- Leads hot gas from a refrigeration compressor to a tee on the way to the condenser.
- Datum: the bottom of the compressor's upward-facing socket; x to the left, y to the front, z up, in mm.
- The tee's socket ends at (24, -55, 207) and opens toward +x. Both sockets are 8 deep and 12.8 in bore.
- The compressor stands on rubber and rocks as it starts; the tee is held by other pipework.
- The pipe also carries a temperature well, 28 long, near the compressor, and two branch saddles, each 22 long, for a pressure switch and a sensor. Each saddle needs a 4 mm passage into the pipe, facing +y.
- Gas at up to 41.5 bar; the compressor is stopped at 115 °C.
- Both joints are torch-brazed, the one at the compressor inside the machine. 2,000 a year.

Soft copper tube, 12.7 × 0.8 mm, fits the sockets and suits the torch. At 4.15 MPa its wall carries 4.15 × 11.1 / 1.6 = 29 MPa.

A short, direct pipe would pass the compressor's rocking straight into the brazed joints. This one rises, crosses over, rises again and turns back to the tee, so its legs can bend and twist a little. The crossing leg runs diagonally, which reaches the offset in x and y together and keeps the pipe to three square bends, all of 26 mm radius on one tool.

The legs are also sized for what they carry. The first has 61 mm of straight tube, room for the temperature well above the socket. The second upright leg has 68 mm, which takes both 22 mm saddles with 11 mm between them for the torch. Their two 4 mm holes are drilled through one wall after bending.

The part in OpenSCAD (millimetres):

```openscad
// Discharge pipe, drawn in the machine's coordinates: the brief's datum,
// the bottom of the compressor's socket, lies at (-80, 205, 478).

$fn = 96;
eps = 0.01;

WINDOW_Z = [133, 725];
AIR_Z = (WINDOW_Z[0] + WINDOW_Z[1]) / 2;
TUBE_T = 2;
FIN_H = 14;
TUBE_PITCH = FIN_H + TUBE_T;
STUB_RISE = 16 * TUBE_PITCH;
COMPRESSOR_X = -80;
COMPRESSOR_Y = 205;
DISCHARGE_Z = 478;
HOT_GAS = [12.7, 0.8, 26];  // diameter, wall, bend radius
SOCKET = 8;
TAP_HOLE = 4;
HOT_Z = AIR_Z + STUB_RISE;
TEE_X = -64;
LOOP = [-8, 150];
HOT_TAPS = [611, 644];

discharge = [
    [COMPRESSOR_X, COMPRESSOR_Y, DISCHARGE_Z],
    [COMPRESSOR_X, COMPRESSOR_Y, 565],
    [LOOP[0], LOOP[1], 565],
    [LOOP[0], LOOP[1], HOT_Z],
    [TEE_X + SOCKET, LOOP[1], HOT_Z]
];

function unit(v) = v / norm(v);

// A round bar along the points, with square corners bent to the radius
// and both ends lengthened by extra.
module bent_rod(points, d, radius, extra = 0) {
    last = len(points) - 1;

    for (i = [0 : last - 1]) {
        u = unit(points[i + 1] - points[i]);
        start = points[i] + u * (i == 0 ? -extra : radius - eps);
        end = points[i + 1] + u * (i == last - 1 ? extra : eps - radius);
        translate(start)
            rotate([0, acos(u[2]), atan2(u[1], u[0])])
                cylinder(d = d, h = norm(end - start));
    }

    for (i = [1 : last - 1]) {
        u = unit(points[i] - points[i - 1]);
        v = unit(points[i + 1] - points[i]);
        c = points[i] + (v - u) * radius;
        w = cross(-v, u);
        multmatrix([
            [-v[0], u[0], w[0], c[0]],
            [-v[1], u[1], w[1], c[1]],
            [-v[2], u[2], w[2], c[2]],
            [0, 0, 0, 1]
        ])
            rotate_extrude(angle = 90)
                translate([radius, 0])
                    circle(d = d);
    }
}

module bent_tube(points, size) {
    difference() {
        bent_rod(points, size[0], size[2]);
        bent_rod(points, size[0] - 2 * size[1], size[2], extra = 1);
    }
}

difference() {
    bent_tube(discharge, HOT_GAS);
    for (z = HOT_TAPS)
        translate([LOOP[0], LOOP[1], z])
            rotate([-90, 0, 0])
                cylinder(d = TAP_HOLE, h = HOT_GAS[0]);
}
```
